- Closes a hand opening in a robot's outer shell, in front of the main switch and two emergency brake knobs.
- Opening, from its centre at the outer face: 116 mm wide, 100 mm high, corners of 12 mm radius. All four sides slope inward by about 15 degrees.
- The shell is 4 mm thick, curved, and leans back about 3 degrees.
- Behind the outer face, 18 mm are free.
- Staff must pull it off with one hand and no tool, in a hurry, and push it back on.
- It must not drop off over door sills or lose parts.
- Wiped often; same white as the shell.
- 2,000 a year.

A cover pulled off in a hurry should have nothing to unscrew or lose, so the catches are part of the moulding. ABS matches the shell and flexes enough for them.

The edge follows the opening's 15 degree slope. The hatch centres itself like a plug and can't be pushed through, and its face lies 0.4 mm below the shell's. The panel is 2.1 mm thick and follows the shell's curve.

On each side a wall stands behind the panel. A slit frees 42 mm of it as a strip, 1.7 mm thick and held at both ends, with a barb 0.7 mm proud in the middle. Bending by 0.7 mm strains it by 12 x 1.7 x 0.7/42² = 0.8%, which ABS can repeat. The barb has a gentle lead-in and a 45 degree back, so both catches should let go at a pull of roughly 25 N.

A notch in the top edge, 22 mm wide and 14 mm deep, gives a finger its hold.

The model, in CadQuery:

```python
"""Service hatch, drawn in its place on the robot: the opening's centre at the outer face is (0, 227, 402), +y points out of the shell and +z up."""

import math
import cadquery as cq

TILT = 3
SEAM_Z = 251
RIM_Z = 770
BODY = ((SEAM_Z, 195, -232, 234, 2.9, 0, 0), (400, 191, -228, 227, 2.85, 1, 0), (530, 187, -224, 221, 2.8, 2, 0),
        (625, 184, -221, 216, 2.75, TILT, 1), (688, 182, -218, 210, 2.7, TILT, 3), (724, 180, -216, 205, 2.65, TILT, 7),
        (746, 177, -211, 196, 2.6, TILT, 14), (761, 172, -203, 184, 2.57, TILT, 20), (RIM_Z, 164, -194, 173, 2.55, TILT, 25))
HOOK_W = 7
HOOK_T = 1.8
BARB = 0.7
CATCH_L = 42
CATCH_LEAN = 2.7
HATCH, HATCH_Z = (116, 100), 402
FINGER_NOTCH = (22, 14)
HATCH_CATCH = (56.3, 220.5, HATCH_Z)
FLARE = (1, 1, 0.95, 0.5, 0.1)  # share of the flare at each step from the middle of the +y side


def outline(z, half, front, back, n, tilt, flare, pinch=0):
    """A rounded square in plan, rising toward +y by the tilt and narrowing toward it by the pinch."""
    rise, points = math.tan(math.radians(tilt)), []
    for k in range(49):
        c, s = math.cos(k * math.pi / 24), math.sin(k * math.pi / 24)
        reach = (abs(c) ** n + abs(s) ** n) ** (-1 / n)
        y = (front + back) / 2 + (back - front) / 2 * reach * s + (flare * FLARE[abs(k - 12)] if abs(k - 12) < len(FLARE) else 0)
        points.append(cq.Vector((half - pinch * y) * reach * c, y, z + y * rise))
    along = cq.Vector(0, 1, rise) * ((back - front) * math.pi / 48)
    across = cq.Vector(-half * math.pi / 24, 0, 0)
    narrowing = cq.Vector(pinch * along.y, 0, 0)
    right, left = along - narrowing, along * -1 - narrowing
    spans = ((0, 12, right, across), (12, 24, across, left), (24, 48, left, right))
    return cq.Wire.assembleEdges(
        [cq.Edge.makeSpline(points[a:b + 1], tangents=ends, parameters=list(range(b - a + 1)), scale=False) for a, b, *ends in spans]
    )


def flowing(rows, count=22):
    """Rows at gently shrinking steps, on the curve that rounds off the corners between the given ones."""
    for _ in range(3):
        rows = [rows[0], *[[a + (b - a) * t for a, b in zip(p, q)] for p, q in zip(rows, rows[1:]) for t in (0.25, 0.75)][1:-1], rows[-1]]
    out = []
    for k in range(count):
        share = k / (count - 1)
        z = rows[0][0] + (rows[-1][0] - rows[0][0]) * share * (1.8 - 0.8 * share)
        p, q = next((p, q) for p, q in zip(rows, rows[1:]) if z <= q[0] + 1e-6)
        out.append([a + (b - a) * (z - p[0]) / (q[0] - p[0]) for a, b in zip(p, q)])
    return out


def skin(rows, inset=0, under=0):
    """The solid through the rows, smaller by the inset, and longer at its lower end."""
    rows, rings = [list(row) for row in rows], []
    share = under / abs(rows[0][0] - rows[1][0])
    rows[0][:4] = [a + (a - b) * share for a, b in zip(rows[0][:4], rows[1][:4])]
    rows = flowing(rows)
    for k, (z, half, front, back, *shape) in enumerate(rows):
        low, high = rows[max(k - 1, 0)], rows[min(k + 1, len(rows) - 1)]
        step = [inset * math.hypot(1, (high[i] - low[i]) / (high[0] - low[0])) for i in (1, 2, 3)]
        rings.append(outline(z, half - step[0], front + step[1], back - step[2], *shape))
    return cq.Workplane(obj=cq.Solid.makeLoft(rings))


def hatch_plug(inset=0):
    """The hatch's seat, which narrows inward."""
    sections = [
        cq.Sketch()
        .rect(HATCH[0] + more - 2 * inset, HATCH[1] + more - 2 * inset)
        .vertices()
        .fillet(12 + more / 2 - inset)
        .moved(cq.Location(cq.Vector(0, 0, -y)))
        for y, more in ((212, -8), (232, 3))
    ]
    return cq.Workplane("XZ", origin=(0, 0, HATCH_Z)).placeSketch(*sections).loft(ruled=True)


def catch_prisms(catch, length, *section):
    """Prisms on both edges of a cut-out: x points into the shell's wall, y outward, z up along the wall."""
    frame = cq.Plane(cq.Location(cq.Vector(*catch), cq.Vector(1, 0, 0), CATCH_LEAN))
    return cq.Workplane(frame).polyline(section).close().extrude(length / 2, both=True).mirror("YZ", union=True)


def catch_slits(catch):
    """Each slit frees a strip of the side wall as a spring."""
    return catch_prisms(catch, CATCH_L, (-3.5, 0.2), (3, 0.2), (3, 1.3), (-3.5, 1.3))


def catch_barbs(catch):
    """A gentle lead-in, and a 45 degree back that lets go under a finger's pull."""
    return catch_prisms(catch, HOOK_W, (-1, -4), (-0.4, -4), (BARB, -1.2), (BARB, -0.8), (-0.4, 0.3), (-1, 0.3))


hatch = hatch_plug().intersect(skin(BODY, 0.4)).cut(skin(BODY, 2.5, 1))
hatch = hatch.union(
    catch_prisms(HATCH_CATCH, CATCH_L + 8, (-0.2 - HOOK_T, -4), (-0.3, -4), (-0.3, 2.3), (-0.35 - HOOK_T, 2.3))
).union(catch_barbs(HATCH_CATCH))
lands = catch_prisms(HATCH_CATCH, CATCH_L + 8, (-1, 1.3), (2, 1.3), (2, 2.3), (-1, 2.3)).intersect(hatch_plug(0.1))
hatch = hatch.union(lands).cut(catch_slits(HATCH_CATCH))

# stub of the sprue
stub = cq.Solid.makeCone(1.1, 1.3, 10.5, cq.Vector(0, HATCH_CATCH[1] - 5.5, HATCH_Z), cq.Vector(0, 1, 0))
hatch = hatch.union(cq.Workplane(obj=stub))

notch = (
    cq.Workplane("XZ", origin=(0, 235, HATCH_Z + HATCH[1] / 2))
    .slot2D(2 * FINGER_NOTCH[1], FINGER_NOTCH[0], 90)
    .extrude(20)
)
result = hatch.cut(notch)
```
